Both wheels of a 165 kg loaded electric bicycle brake on this piece, which six M5 screws on a 44 mm circle hold to a flat hub face. Seen from the axle, the caliper's pads are centred at a radius of 72 mm, and its slot is 2.7 mm wide and clears a radius of 82 mm; an axle collar of 22 mm passes through the middle. One stop from 25 km/h can put 165 N m through it, often with wet sand on the pads, and 60,000 are needed a year.

Sand and salt call for a surface that is both hard and rustproof, so I use stainless 420 hardened to 38 HRC. At 1.9 mm thick it runs in the 2.7 mm slot with 0.4 mm free on each side. The diameter of 160 mm stays 2 mm inside the slot's floor.

Everything is blanked in one stroke while the sheet is soft. The disc is then hardened between plates, because a free disc would warp and rub.

Six windows leave a braking band from 64 to 80 mm radius and six slanted arms, which carry the braking force partly along their length. Twenty-four 6 mm holes in the band give water and grit a way out, with 5 mm of metal on either side, ample for punching.

The screws sit in 5.2 mm holes. At 165 N m each passes on 1.25 kN, or about 130 MPa of bearing pressure on the sheet. The 33 mm centre hole clears the axle collar.

The model, in CadQuery:

```python
"""Brake disc."""

from math import cos, radians, sin
import cadquery as cq

DISC_D = 160
DISC_T = 1.9
DISC_PCD = 44


def polar(r, angle):
    return (r * cos(radians(angle)), r * sin(radians(angle)))


def rounded(corners, r):
    return cq.Sketch().polygon([*corners, corners[0]]).vertices().fillet(r)


window = rounded([polar(31, 10), polar(64, 32), polar(64, 56), polar(64, 80), polar(31, 48)], 3)
windows = (
    cq.Workplane("XY")
    .placeSketch(*[window.moved(cq.Location((0, 0, 0), (0, 0, 1), 60 * i)) for i in range(6)])
    .extrude(DISC_T)
)

result = (
    cq.Workplane("XY")
    .circle(DISC_D / 2)
    .circle(16.5)
    .polarArray(DISC_PCD / 2, 0, 360, 6)
    .circle(2.6)
    .extrude(DISC_T)
    .cut(
        cq.Workplane("XY")
        .polarArray(DISC_D / 2 - 8, 0, 360, 24)
        .circle(3)
        .extrude(DISC_T)
    )
    .cut(windows)
)
```
